A brush carriage is an insulating bar that two chains pull up and down. At each end of the bar, one plate links bar, chain and guide. 1200 plates a year.

Datum: the point under the chain's centre, on the plate's outer face. Outboard is toward the guide rod.

- Chain: runs vertically over the outer face and is held by two M6 screws, 14 mm either side.
- Bar: lies against the inner face and ends 25 mm outboard. Four M6 screws come through it, on a pattern 28 mm wide and 36 mm high.
- Guide rod: 20 mm diameter, vertical, 52 mm outboard, its axis 12.5 mm in front of the face. Two 30 mm rollers run on it, 80 mm apart, on M6 shoulder screws 32 mm outboard.
- End stops: collars of 40 mm diameter on the rod. The plate must strike them before the rollers do, at up to 200 N.
- One plate also carries a switch cam by two M4 screws, 49 mm outboard, 12 mm above and below.

Everything meets this plate on flat faces, so a flat blank is enough: 4 mm S235, laser-cut, tapped and zinc-plated, with 3 mm corners.

It reaches from 25 mm inboard to 61 mm outboard. The bar covers only the first 50 mm, which leaves the back of the roller screws free for lock nuts. The outboard edge passes behind the rod's axis, where the stop collar overlaps the plate's thickness. The plate is 116 mm high, so its ends stand at ±58 mm while the rollers end at ±55 mm. The steel strikes first, with 3 mm to spare.

All holes are tapped, so chain clamp, bar and cam go on from one side each. Six M6 holes form one grid: the middle pair holds the chain, and the outer four hold the bar. The cam's M4 holes are in every plate, so there is only one kind to stock.

The model, in CadQuery:

```python
"""Carriage plate. The origin lies under the chain, on its outer face."""

import cadquery as cq

CHANNEL_T = 4
CHAIN_X = 215
CARRIAGE_SCREWS = (28, 36)
CARRIAGE_XS, CARRIAGE_H = (190, 276), 116
ROLLER_WAIST = 20
ROLLER_SPAN = 80
ROD_D = 20
ROD_X = 267
ROLLER_X = ROD_X - (ROD_D + ROLLER_WAIST) / 2
LEVEL_CAM_SPOTS = ((49, -12), (49, 12))

plate = (
    cq.Workplane("XY")
    .box(CARRIAGE_XS[1] - CARRIAGE_XS[0], CARRIAGE_H, CHANNEL_T, centered=(True, True, False))
    .translate((sum(CARRIAGE_XS) / 2 - CHAIN_X, 0, -CHANNEL_T))
    .edges("|Z")
    .fillet(3)
)
plate = (
    plate.rarray(CARRIAGE_SCREWS[0], CARRIAGE_SCREWS[1] / 2, 2, 3)
    .hole(6)
    .pushPoints([(ROLLER_X - CHAIN_X, y) for y in (-ROLLER_SPAN / 2, ROLLER_SPAN / 2)])
    .hole(6)
    .pushPoints(LEVEL_CAM_SPOTS)
    .hole(4)
)

result = plate
```
